At the end of a hinged arm, this part carries the channel that grips a printing screen. Measured from the hinge along the arm's axis, the arm is 50 mm wide, its top is 15 mm above the axis, it ends at 264 mm, and M8 bolts pass through it at 222 and 248 mm. The channel's flat back stands at 275 mm. It has two upright slots, 40 x 9 mm, 40 mm either side of centre and 4 mm below the axis, for square-necked M8 bolts. The channel must be able to rise 27 mm, and each screen must be set parallel to the board beneath. The screen weighs 2.5 kg, centred at 585 mm; a hand adds 40 N at 885 mm. Needed: 4,000 a year.

The channel's own slots allow only about 13 mm of rise, because the bolts' square necks stop short of the rounded ends. Matching slots here, 24 mm long, add 15 mm and bring it to 28 mm. They sit in two round-topped wings, one behind each channel slot.

The bracket is a T folded from 5 mm S235: an upright face behind the channel, and a 50 mm wide flange lying on the arm. Four M6 threads in the flange take grub screws that stand on the arm. Turning them tips the bracket before the M8 bolts lock it, which sets the screen parallel.

The front pair of those holes is the weak line. Hand and screen bring 33 Nm there, and the 38 mm of metal left sees about 210 MPa, a little under the 235 MPa yield.

It is laser-cut, folded, tapped and coated with its threads masked.

The model, in CadQuery:

```python
"""Clamp bracket. The face that backs the channel down to its lower bend on z = 0, y = 0 at the arm's axis; the flange lies on the arm."""

import cadquery as cq

SHEET, PLATE = 3, 8  # the inside radius of a bend in sheet is one thickness
CLEAR = 9  # hole for M8
COLUMN_H = 585
COLUMN_Z = 163
CAP_T = 8
CAP_Z = COLUMN_Z + COLUMN_H + CAP_T
SHOULDER_H = 14
HUB_H = 87
HUB_SEAT = 48
HUB_Z = CAP_Z + SHOULDER_H
SPACER_T = 3  # through it the heads' weight takes the play out of the hub's bearings
UNIT_H = 35.8
LOWER_T = 12
LOWER_Z = HUB_Z + HUB_SEAT
UPPER_Z = HUB_Z + HUB_H + SPACER_T + UNIT_H + PLATE
LOWER_TOP, UPPER_TOP = LOWER_Z + LOWER_T, UPPER_Z + PLATE
ARM_H = 40
ARM_TOP = LOWER_TOP + ARM_H
PLATEN_T = 18
PLATEN_Z = ARM_TOP + SHEET
BLOCK_H = 19
PIVOT_Z = UPPER_TOP + BLOCK_H
HEAD_W = 50
HEAD_H = 30
CLAMP_X = 275
CLAMP_T = 6
OFF_CONTACT = 2  # from the platen to the underside of a clamped screen
CLAMP_Z = PLATEN_Z + PLATEN_T + OFF_CONTACT - CLAMP_T - PIVOT_Z
SLOT_Y = 40
WING_SLOT = 24
CLAMP_BOLT_Z = -4
BRACKET_T, BRACKET_L, BRACKET_BOLTS, WING_W, WING_TOP = 5, 70, (222, 248), 20, 22
TILT_SCREWS = [(x, y) for x in (213, 257) for y in (-16, 16)]  # they stand on the arm and set each screen parallel to the platens


def flange(width, height, corner=5, holes=(), t=SHEET, r=SHEET):
    """A square bend up from a sheet that ends at x = 0, and the flat beyond it. holes: (y, z, diameter)."""
    bend = (
        cq.Workplane("YZ")
        .center(0, t / 2)
        .rect(width, t)
        .revolve(90, (0, r + t / 2, 0), (-1, r + t / 2, 0))
    )
    flat = (
        cq.Workplane("YZ", origin=(r, 0, 0))
        .center(0, (height + r + t) / 2)
        .rect(width, height - r - t)
        .extrude(t)
        .edges("|X and >Z")
        .fillet(corner)
    )
    for y, z, d in holes:
        flat = flat.cut(cq.Workplane("YZ").center(y, z).circle(d / 2).extrude(2 * (r + t)))
    return bend.union(flat)


top, bottom = HEAD_H / 2 - BRACKET_T, CLAMP_Z + 2 * CLAMP_T
holes = [(0, CLAMP_X - x, CLEAR) for x in BRACKET_BOLTS] + [(y, CLAMP_X - x, 6) for x, y in TILT_SCREWS]

wings = (
    cq.Workplane("XY")
    .pushPoints([(x, (WING_TOP + bottom) / 2) for x in (-SLOT_Y, SLOT_Y)])
    .slot2D(WING_TOP - bottom, WING_W, 90)
    .extrude(BRACKET_T)
)
slots = (
    cq.Workplane("XY")
    .pushPoints([(x, CLAMP_BOLT_Z + (WING_SLOT - CLEAR) / 2) for x in (-SLOT_Y, SLOT_Y)])
    .slot2D(WING_SLOT, CLEAR, 90)
    .extrude(BRACKET_T)
)
bracket = (
    cq.Workplane("XY")
    .center(0, (top + bottom) / 2)
    .rect(2 * SLOT_Y, top - bottom)
    .extrude(BRACKET_T)
    .union(wings)
    .cut(slots)
    .union(
        flange(HEAD_W, BRACKET_L, holes=holes, t=BRACKET_T, r=BRACKET_T)
        .rotate((0, 0, 0), (0, 0, 1), 90)
        .translate((0, top, 0))
    )
)

result = bracket
```
